Cross shaft of a crawler's camera lift. A lever in the dry hull turns it, and a link on each end raises the camera. Distances run from the centre plane, alike on both sides.

- Lever: hub 22 mm wide at the centre, bore 12 mm, key 4 x 4 x 20 mm.
- Potentiometer rotor: bore 12 mm, from 12 to 20 mm on one side.
- Ball bearings 10 x 19 x 5 mm, from 34 to 39 mm, fitted from the ends.
- Two lip seals for a 10 mm shaft, from 39 to 45 mm; sewage and grit outside.
- Fixed cap, bore 10.5 mm, to 50.5 mm.
- Links: 5 mm thick from 51.2 mm, with 7.5 mm square holes whose sides lie parallel and square to the lever's key, each clamped by an M5 screw in the shaft's end.
- Torque: 18 N m peak at the lever, shared by both links; 55 degrees of swing.
- 200 a year.

The shaft carries torque through small squares and runs under seals in dirty water, so it needs strength and rust resistance together. I take 420 bar, already quenched and tempered, turn it from both ends and grind it.

The middle is 12 mm for lever and potentiometer. It ends 0.1 mm short of each bearing, which leaves 0.2 mm of end float. Bearing seats are 10 mm.

The bearings have to slide over the seals' lands. These are ground to 9.92 mm, so that 0.03 mm of hard chrome brings them to 9.98 mm, still under the bore. The seals go on over the same ends, where the sharp edges of the squares and their shoulders would cut the lips. A lead-in down to 8.5 mm would leave only 0.5 mm of the 1.2 mm high shoulders that the links are clamped against. So I keep the shoulders whole and slide each seal on over a polished steel sleeve, 10.1 mm inside and 10.5 mm outside. It covers the shaft from 48 mm to the end, and its nose beyond the end is coned down to 8 mm to open the lip. With the seal home, the sleeve is drawn off.

The squares are 7.46 mm across, a slip fit in the links, and their corners stay round at the land's diameter. With 9 N m on each, torsion is 9,000/(0.208 × 7.46³) = 104 MPa, somewhat more beside the M5 thread. The price of the slip fit is about 0.35 degrees of play either way. The shaft ends 0.2 mm inside the links, so the end screws clamp the links and not the shaft.

The model, in FreeCAD:

```python
"""Lift shaft. A ground square at each end drives a lower link."""

import FreeCAD as App
import Part
from FreeCAD import Vector

PITCH = {1.6: 0.35, 2: 0.4, 2.5: 0.45, 3: 0.5, 4: 0.7, 5: 0.8, 6: 1, 8: 1.25}
LEAD_IN = 0.5
SLIP = 0.02
FLOAT = 0.2  # end float of a shaft between its shoulders
CHROME = 0.03  # hard chrome on the lands of the lip seals
UNDER_CHROME = 2 * CHROME + SLIP  # a land is ground and drawn so much under size: plated and polished, it still lets a bearing slide over it
BEARINGS = {"6002": (15, 32, 9), "6901": (12, 24, 6), "608": (8, 22, 7), "6800": (10, 19, 5), "6700": (10, 15, 4), "6802": (15, 24, 5), "6902": (15, 28, 7), "6804": (20, 32, 7)}  # ISO 15
LINK_T = 5
LINK_OUT = 51.2
PIVOT_D = 10
LIFT_SHAFT_D = 12
LIFT_SQUARE = 7.5
LIFT_BEARING_OUT = 34
LIFT_KEY = (4, 4, 20, 2.5)
LINK_THREAD = (5, 9.2)


def half_section(*points):
    """Half the section of a round piece about Z, from corners (diameter, z) or (diameter, z, chamfer)."""
    plain, outline = [Vector(p[0] / 2, 0, p[1]) for p in points], []
    for k, (p, here) in enumerate(zip(points, plain)):
        if len(p) > 2:
            for other in (plain[k - 1], plain[(k + 1) % len(plain)]):
                outline.append(here + (other - here).normalize() * p[2])
        else:
            outline.append(here)
    return Part.Face(Part.makePolygon(outline + [outline[0]]))


def tapped(point, inward, d, depth):
    """Blind threads, with the tap drill running on below them."""
    drill = round(d - PITCH[d] + 0.001, 1) if d > 2.5 else d - PITCH[d]
    thread = Part.makeCylinder(d / 2, depth, point, inward)
    return thread.fuse(Part.makeCylinder(drill / 2, depth + 1.7 * PITCH[d], point, inward))


def key_seat(key, d, z):
    """An end-milled seat for a key, on the +X side of a shaft."""
    x, r, h = d / 2 - key[3], key[0] / 2, (key[2] - key[0]) / 2
    a, b = Vector(x, -r, z - h), Vector(x, r, z - h)
    c, e = Vector(x, r, z + h), Vector(x, -r, z + h)
    return Part.Face(Part.Wire([
        Part.Arc(a, Vector(x, 0, z - h - r), b).toShape(),
        Part.LineSegment(b, c).toShape(),
        Part.Arc(c, Vector(x, 0, z + h + r), e).toShape(),
        Part.LineSegment(e, a).toShape(),
    ]))


end, shoulder, seat_end, land = LINK_OUT + LINK_T - 0.2, LIFT_BEARING_OUT - FLOAT / 2, LIFT_BEARING_OUT + BEARINGS["6800"][2], PIVOT_D - UNDER_CHROME
half = [(LIFT_SHAFT_D - SLIP, shoulder, 0.3), (PIVOT_D, shoulder), (PIVOT_D, seat_end), (land, seat_end), (land, end, LEAD_IN), (0, end)]
section = half_section(*[(p[0], -p[1], *p[2:]) for p in half[::-1]], *half)
shaft = section.revolve(Vector(0, 0, 0), Vector(0, 0, 1), 360)

for s in (-1, 1):
    z = s * (LINK_OUT + LINK_T / 2) - LINK_T / 2
    flat = Part.makeBox(2, PIVOT_D, LINK_T, Vector(LIFT_SQUARE / 2 - SLIP, -PIVOT_D / 2, z))
    for k in range(4):
        shaft = shaft.cut(flat.rotated(Vector(0, 0, 0), Vector(0, 0, 1), 90 * k))  # the lip seals pass these edges on a fitting sleeve

shaft = shaft.cut(key_seat(LIFT_KEY, LIFT_SHAFT_D, 0).extrude(Vector(4, 0, 0)))

for s in (1, -1):
    shaft = shaft.cut(tapped(Vector(0, 0, s * end), Vector(0, 0, -s), *LINK_THREAD))

result = shaft.removeSplitter()
Part.show(result)
```
